A laser scanner on a small robot has to look over the computer and cables behind it, which reach 40 mm above the deck. Design its support. The scanner weighs 47 g and its base is 38.6 mm square. From its rotor's axis, with x running to the rear, its three M2.5 ears are at x = -23.4, y = 0 and at x = 8.5, y = ±23.4 mm. Its beam is 9 mm high, centred 26.5 mm above its base. The deck is a 5 mm plastic plate that can be drilled to suit and reached from below; its front edge is 29.5 mm ahead of the rotor's axis and must not be overhung. The loads are only the scanner's weight and the jolts of indoor driving. The yearly number is 20.

The beam's lower edge is 26.5 - 4.5 = 22 mm above the scanner's base. I put the base 32 mm above the deck, so the beam passes at 54 mm, 14 mm over the tallest obstacle.

A 50 x 52 x 2 mm platform on four posts does this in one PETG print, made platform down with solid posts. The posts are 6 mm in diameter and 30 mm tall, on a 34 mm square, with 0.8 mm fillets at the platform. That spacing leaves about 0.9 mm between the posts' fillets and the lock nuts under the two side ears.

Each post has a 2.3 mm pilot hole, 10 mm deep. A 2.9 x 13 tapping screw comes up through the 5 mm deck and bites 8 mm into it. The side ears' holes have only 1.1 mm of plastic outside them, so those screws are tightened gently.

CAD program (build123d, mm):

```python
"""Lidar stand, in the robot's frame: x runs to the rear, the rotor's axis is at x = 1, y = 0, and the deck's top is at z = 135."""

from build123d import *

DOWN = (Align.CENTER, Align.CENTER, Align.MAX)
SIDES = (-1, 1)
CLEAR_M25 = 2.9
DECK_TOP = 135
STAND_X, STAND_SIZE, POST_PITCH, POST_D, POST_H = -3.5, (50, 52, 2), 34, 6, 30
STAND_TOP = DECK_TOP + POST_H + STAND_SIZE[2]
POSTS = [(STAND_X + a * POST_PITCH / 2, b * POST_PITCH / 2) for a in SIDES for b in SIDES]
LIDAR_X = 1
LIDAR_EARS = [(-23.4, 0), (8.5, -23.4), (8.5, 23.4)]


def rod(d, z0, z1, at=(0, 0)):
    return Solid.make_cylinder(d / 2, z1 - z0, Plane((*at, z0)))


length, width, thick = STAND_SIZE
with BuildPart() as stand:
    with Locations((STAND_X, 0, STAND_TOP)):
        Box(length, width, thick, align=DOWN)
    add([rod(POST_D, DECK_TOP, DECK_TOP + POST_H, p) for p in POSTS])
    fillet([e for e in stand.edges().filter_by(GeomType.CIRCLE) if e.center().Z > DECK_TOP + 1], 0.8)
    add([rod(2.3, DECK_TOP, DECK_TOP + 10, p) for p in POSTS], mode=Mode.SUBTRACT)
    add([rod(CLEAR_M25, STAND_TOP - thick, STAND_TOP, (LIDAR_X + x, y)) for x, y in LIDAR_EARS], mode=Mode.SUBTRACT)

result = stand.part
```
